Design the piece that joins a mower's drive wheel, its sprocket and its axle. Take the axle's 25 mm shoulder as zero and measure outward: the 20 mm axle seat ends at 51 mm, carries a 6 mm key that stands 12.5 mm from the axis, and has an M8 end thread whose bolt and 36 mm end plate must press this piece against the shoulder. The wheel's rim is a 3 mm steel disc centred at 22 mm, with a 40.2 mm bore and four 6.6 mm holes on a 62 mm circle. On the inboard side, four 14 mm round spacers with M6 threads stand on the same circle and carry the sprocket. Peak torque is 30 N m from sprocket to wheel, and bumps load the wheel with 515 N. It runs in wet grass; ten a year.

Torque passes from spacers to rim across one flange, so that flange is the heart of the part. It is 8 mm thick, and its outer face at 20.5 mm meets the rim. Its diameter is 78 mm because the spacers reach 31 + 7 = 38 mm from the axis and need full support. Four 6.6 mm holes let the rim's screws run through into the spacers, so one set of screws clamps rim, flange and spacers. Each carries 30 / (4 × 0.031) = 242 N at peak torque.

The 40 mm barrel centres the rim in its bore. It is 52 mm long, 1 mm longer than the axle seat, so the end plate bears on it. The 6 mm keyway is broached right through to 12.8 mm from the axis, which leaves 0.3 mm over the key.

I turn it from 6061-T6 bar: the loads are low, it cuts quickly, and it needs no coating outdoors.

The model, in CadQuery:

```python
"""Wheel hub."""

from math import sqrt
import cadquery as cq

SIDES = (-1, 1)  # signs of x and y for the four screw holes
CLEAR = {3: 3.4, 4: 4.5, 5: 5.5, 6: 6.6, 8: 9, 10: 11}
LEAD_IN = 0.5
TYRE_X = 267
RIM_T = 1.5
HUB_X, HUB_L, HUB_D = 245, 52, 40
HUB_FLANGE_D, HUB_FLANGE_T, WHEEL_CIRCLE = 78, 8, 62
HUB_FLANGE_Z = TYRE_X - RIM_T - HUB_FLANGE_T - HUB_X
AXLE_D = 20
AXLE_KEY = (6, 36)
HUB_KEYWAY_TO = 12.8


def turned(*profile):
    """A half section (radius, z), to be revolved about z."""
    return cq.Workplane("XZ").polyline(profile).close()


WHEEL_SCREWS = [(x * WHEEL_CIRCLE / sqrt(8), y * WHEEL_CIRCLE / sqrt(8)) for y in SIDES for x in SIDES]


def wheel_hub_profile():
    r, big, c, top = HUB_D / 2, HUB_FLANGE_D / 2, LEAD_IN, HUB_FLANGE_Z + HUB_FLANGE_T
    return [(r - c, 0), (r, c), (r, HUB_FLANGE_Z), (big - c, HUB_FLANGE_Z), (big, HUB_FLANGE_Z + c), (big, top - c), (big - c, top), (r, top), (r, HUB_L - 2 * c), (r - 2 * c, HUB_L)]


bore, c = AXLE_D / 2, LEAD_IN
hub = turned(
    (bore, c), (bore + c, 0), *wheel_hub_profile(), (bore + c, HUB_L), (bore, HUB_L - c)
).revolve(360, (0, 0, 0), (0, 1, 0))

keyway = cq.Workplane("XY").box(HUB_KEYWAY_TO, AXLE_KEY[0], HUB_L, centered=(False, True, False))
screw_holes = cq.Workplane("XY").pushPoints(WHEEL_SCREWS).circle(CLEAR[6] / 2).extrude(HUB_L)

result = hub.cut(keyway).cut(screw_holes)
```
